Tools bolt to this moving top of a 30 mm wide slide. Measure in mm ahead of its rear end, down from its top face, and right (+) of centre looking forward. Underneath, a guide block 25 wide and 31.2 long is centred at 21.5, its top 5 down, with M3 threads 3 deep on 10 × 19. Its fixed rail is 14 wide, its top 8.8 down, and lies from 3.5 to 91.5 when the table is in. The fixed housing's top is 13 down. Tools use M3 screws at 47, 67 and 87, ±10, with 3 mm dowels at 77, ±10, and one at 49.5/+6.3. A drive plate meets the front end at 95 with M3 screws 4.5 down, ±5. A sensor flag seats 6 down at the rear, with M2 screws at 2.4, ±9.5. The load is 16.5 N as far out as 87, and up to 500 N from the drive plate in a fall, pushing rearward along a line 28.5 down. Make 500 a year, light and dust-shielding.

The face has to be flat and the guide's seat square to the hole patterns, so the table is milled from 6061-T6: channel, seat and the flag's threads from below, the drive plate's threads from the front, the other holes from above.

It is 95 × 30 × 12.5 mm. The skirts stop 0.5 mm above the housing and cover the guide. Over the guide the plate is 5 mm thick. Low-head screws sink 2.5 mm and engage 2.5 mm of the block's 3 mm threads, so they can't bottom.

The guide's seat is 25.2 mm wide. Its left wall is a shoulder 1 mm high; pushed against the block, it sets the table parallel to the rail.

A rib at the front, 8 mm thick and 10 mm long, gives the drive plate's M3 threads metal all round and clears the rail by 0.8 mm. A 6 mm rib at the rear takes the flag. Between the tool holes a pocket 30 × 14.6 mm leaves 2 mm of plate and saves 30 × 14.6 × 3 × 0.0027 = 3.5 g. The tool dowels at 77 sit in blind holes, 3.5 mm deep.

The part in CadQuery (millimetres):

```python
"""Table. Origin: the rear end, on the top face, at mid-width; forward is -x, right is +y, up is +z."""

import cadquery as cq

AXIS_Z = 14.5  # height of the drive's axis; like TABLE_Z, above the housing's underside
WIDTH = 30
PITCH = {2: 0.4, 2.5: 0.45, 3: 0.5, 5: 0.8}
CLEAR = {2: 2.4, 2.5: 2.9, 3: 3.4}
SINK = {2.5: 5, 3: 6}  # counterbores
DOWEL_D = 3
PIN_DEPTH = 3.5
GUIDE_X = -21.5  # middle of the block
GUIDE_W = 25
GUIDE_HOLES_X = 10
GUIDE_HOLES_Y = 19
TABLE_L, TABLE_T, TABLE_Z, TABLE_EDGE = 95, 5, 43, 1.3
TABLE_H, CHANNEL_W = 12.5, 26.6  # its skirts cover the guide
GUIDE_SEAT_PLAY = 0.2  # all on the +y side: the -y wall is the shoulder that sets the table parallel to the rail
RELIEF_X, RELIEF_L, RELIEF_W, RELIEF_T = -67.5, 30, 14.6, 2  # lightens the plate ahead of the guide
FRONT_RIB_L, FRONT_RIB_T = 10, 8
REAR_RIB_L, REAR_RIB_T = 4.6, 6
CHANNEL_R = 2
GUIDE_SINK = 2.5  # the screws stop 0.5 above the floor of the block's holes
TOOL_X, TOOL_PITCH = -47, 20  # three pairs of M3 for tooling
TOOL_PIN = (-49.5, 6.3)  # spare dowel hole
YOKE_SCREW_Y, YOKE_SCREW_DOWN, YOKE_THREAD = 5, 4.5, 6.2
FLAG_SCREW_X, FLAG_SCREW_PITCH, FLAG_THREAD = -2.4, 19, 3.6


def grid(x, y, along, across):
    """The four corners of a hole pattern about x, y."""
    return [(x + i * along / 2, y + k * across / 2) for i in (-1, 1) for k in (-1, 1)]


GUIDE_HOLES = grid(GUIDE_X, 0, GUIDE_HOLES_X, GUIDE_HOLES_Y)
TOOL_HOLES = [(TOOL_X - k * TOOL_PITCH, s * TOOL_PITCH / 2) for k in range(3) for s in (-1, 1)]
BLOCK_PINS = [(TOOL_X - 1.5 * TOOL_PITCH, s * TOOL_PITCH / 2) for s in (-1, 1)]
FLAG_HOLES = [(FLAG_SCREW_X, s * FLAG_SCREW_PITCH / 2) for s in (-1, 1)]
YOKE_HOLES = [(s * YOKE_SCREW_Y, TABLE_Z - YOKE_SCREW_DOWN - AXIS_Z) for s in (-1, 1)]


def core(d):
    """Tap drill."""
    return d - PITCH[d]


def drill_depth(d, thread):
    """A blind hole is drilled two pitches past its thread."""
    return thread + 2 * PITCH[d]


def tapped(part, plane, points, d, depth):
    """Cut blind tapped holes that go down from the plane."""
    return (
        part.copyWorkplane(cq.Workplane(plane))
        .pushPoints(points)
        .hole(d, depth)
        .pushPoints(points)
        .hole(core(d), drill_depth(d, depth))
    )


def forward(x, y=0, z=AXIS_Z):
    """A plane square to the table's length whose normal points forward; its y is up."""
    return cq.Plane(origin=(x, y, z), xDir=(0, -1, 0), normal=(-1, 0, 0))


def below(x, y, z):
    """A plane whose normal points down."""
    return cq.Plane(origin=(x, y, z), xDir=(1, 0, 0), normal=(0, 0, -1))


TABLE_POCKETS = [  # thickness left, from x, to x, middle in y, width
    (FRONT_RIB_T, -TABLE_L - 2 * CHANNEL_R, 2 * CHANNEL_R, 0, CHANNEL_W),
    (REAR_RIB_T, FRONT_RIB_L - TABLE_L, 2 * CHANNEL_R, 0, CHANNEL_W),
    (TABLE_T, FRONT_RIB_L - TABLE_L, -REAR_RIB_L, GUIDE_SEAT_PLAY / 2, GUIDE_W + GUIDE_SEAT_PLAY),
    (RELIEF_T, RELIEF_X - RELIEF_L / 2, RELIEF_X + RELIEF_L / 2, 0, RELIEF_W),
]

table = (
    cq.Workplane("XY", origin=(-TABLE_L, 0, -TABLE_H))
    .box(TABLE_L, WIDTH, TABLE_H, centered=(False, True, False))
    .edges("|X and >Z")
    .chamfer(TABLE_EDGE)
)
for thick, x0, x1, y, width in TABLE_POCKETS:
    pocket = (
        cq.Workplane("XY", origin=((x0 + x1) / 2, y, -thick))
        .rect(x1 - x0, width)
        .extrude(-TABLE_H)
        .edges("|Z")
        .fillet(CHANNEL_R)
    )
    table = table.cut(pocket)

table = (
    table.copyWorkplane(cq.Workplane("XY"))
    .pushPoints(GUIDE_HOLES)
    .cboreHole(CLEAR[3], SINK[3], GUIDE_SINK)
    .pushPoints(TOOL_HOLES)
    .hole(3)
    .pushPoints([TOOL_PIN])
    .hole(DOWEL_D)
    .pushPoints(BLOCK_PINS)
    .hole(DOWEL_D, PIN_DEPTH)
)
table = tapped(table, below(0, 0, -REAR_RIB_T), FLAG_HOLES, 2, FLAG_THREAD)
table = tapped(table, forward(-TABLE_L, 0, -YOKE_SCREW_DOWN), [(y, 0) for y, _ in YOKE_HOLES], 3, YOKE_THREAD)

result = table
```
